This pinion takes torque from a larger wheel fixed on it and drives the next wheel in a servo's gear train. Heights count from its lower thrust face.

- It turns on a fixed, hardened pin, 2 mm m6, in grease, at about 800 rpm. Play on the pin adds to the servo's play, so keep it near 0.03 mm.
- The input wheel's hub lies at heights 0.1 to 1.9. Its bore can take any form, but pinion and hub must not slip.
- Driven wheel: 48 teeth, module 0.3, 20 degrees, shift −0.5, 9.0 mm away at standard centres, heights 2.4 to 4.8.
- The upper thrust face is at height 5.1; some end float is needed.
- Torque: 0.26 N m with the motor stalled.
- Yearly need: 3,000.

The centres leave 2 x 9.0 / 0.3 − 48 = 12 teeth, shifted +0.5 to match the wheel. The shift also thickens the roots and leaves 0.56 mm of steel between root and bore.

At stall the tooth force is 0.26 / 0.0018 = 144 N. Over 2.4 mm of face, with one pair of teeth in contact, the flanks see 474 x √(144 / (2.4 x 3.6) x 1.25) = 2,160 MPa. Only a hardened case bears that, about 2,400 MPa at rest, so the steel is 16MnCr5.

The teeth are hobbed over the whole 4.9 mm, which gives 0.2 mm of float. The lowest 1.9 mm is then turned down to 3.9 mm as a toothed stub. Pressed into a hub broached to the same form, it drives by its teeth and can't slip. The full teeth above it form a shoulder for the hub, and a 0.3 mm point helps it find the bore.

The bore is 2.03 mm, reamed before hardening.

The part in FreeCAD (millimetres):

```python
"""Pinion 2."""

from math import acos, cos, pi, radians, sin, tan

import FreeCAD as App
import Part
from FreeCAD import Vector

LEAD_IN = 0.3


class Gear:
    def __init__(
        self,
        module,
        teeth,
        shift,
        angle=20,
        topped=0,  # modules taken off the tips of a pinion that would end in an edge
        backlash=0.015,  # taken off the teeth
    ):
        self.module = module
        self.teeth = teeth
        self.shift = shift
        self.angle = angle
        self.topped = topped
        self.backlash = backlash

    @property
    def pitch(self):
        return self.module * self.teeth

    @property
    def tip(self):
        return self.pitch + 2 * self.module * (1 + self.shift - self.topped)

    @property
    def root(self):
        return self.pitch - 2 * self.module * (1.25 - self.shift)


PINION_2 = Gear(0.3, 12, 0.5, topped=0.05)
PIN_D = 2
PIN_RUN = 0.03
STUB_PROUD = 0.1


class CompoundGear:
    """A pinion whose teeth, turned down to a stub, are pressed through its wheel; the teeth carry the torque, and the stack keeps the wheel on."""

    def __init__(self, pinion, length, stub_d, hub, play):
        self.pinion = pinion
        self.length = length
        self.stub_d = stub_d
        self.hub = hub
        self.play = play


GEAR_2 = CompoundGear(PINION_2, length=4.9, stub_d=3.9, hub=1.8, play=PIN_RUN)


def polar(r, angle):
    return Vector(r * cos(angle), r * sin(angle), 0)


def teeth_outline(gear, tip=None, play=0.0):
    """Involute teeth, the first on +x; tip cuts them down to that diameter, and play widens them for a socket."""
    pressure = radians(gear.angle)
    base, root, top = gear.pitch / 2 * cos(pressure), gear.root / 2, (tip or gear.tip) / 2
    thickness = gear.module * (pi / 2 + 2 * gear.shift * tan(pressure)) - gear.backlash + play
    start = max(base, root)
    radii = [start + (top - start) * (k / 4) ** 1.5 for k in range(5)]
    rolls = [acos(min(base / r, 1)) for r in radii]
    flank = [(r, thickness / gear.pitch + tan(pressure) - pressure - tan(a) + a) for r, a in zip(radii, rolls)]
    foot, head, step = flank[0][1], flank[-1][1], 2 * pi / gear.teeth
    edges = []
    for middle in (k * step for k in range(gear.teeth)):
        sides = []
        for side in (-1, 1):
            curve = Part.BSplineCurve()
            curve.interpolate([polar(r, middle + side * half) for r, half in flank])
            down = [curve.toShape()]
            if root < base:
                down.append(Part.LineSegment(polar(root, middle + side * foot), polar(base, middle + side * foot)).toShape())
            sides.append(down)
        edges += sides[0][::-1]
        edges.append(Part.Arc(*[polar(top, middle + a) for a in (-head, 0, head)]).toShape())
        edges += sides[1]
        edges.append(Part.Arc(*[polar(root, middle + a) for a in (foot, step / 2, step - foot)]).toShape())
    return Part.Face(Part.Wire(edges))


gear = GEAR_2

r, stub = gear.stub_d / 2, gear.hub + STUB_PROUD
pinion = teeth_outline(gear.pinion).extrude(Vector(0, 0, gear.length))

profile = [(r - LEAD_IN, 0), (gear.pinion.tip, 0), (gear.pinion.tip, stub), (r, stub), (r, LEAD_IN), (r - LEAD_IN, 0)]
turning = Part.Face(Part.makePolygon([Vector(x, 0, z) for x, z in profile]))
turning = turning.revolve(Vector(0, 0, 0), Vector(0, 0, 1), 360)
# the seam lies in a gap, so that it splits no tooth
turning = turning.rotated(Vector(0, 0, 0), Vector(0, 0, 1), 180 / gear.pinion.teeth)
pinion = pinion.cut(turning)

pinion = pinion.cut(Part.makeCylinder((PIN_D + gear.play) / 2, gear.length))

result = pinion.removeSplitter()
Part.show(result)
```
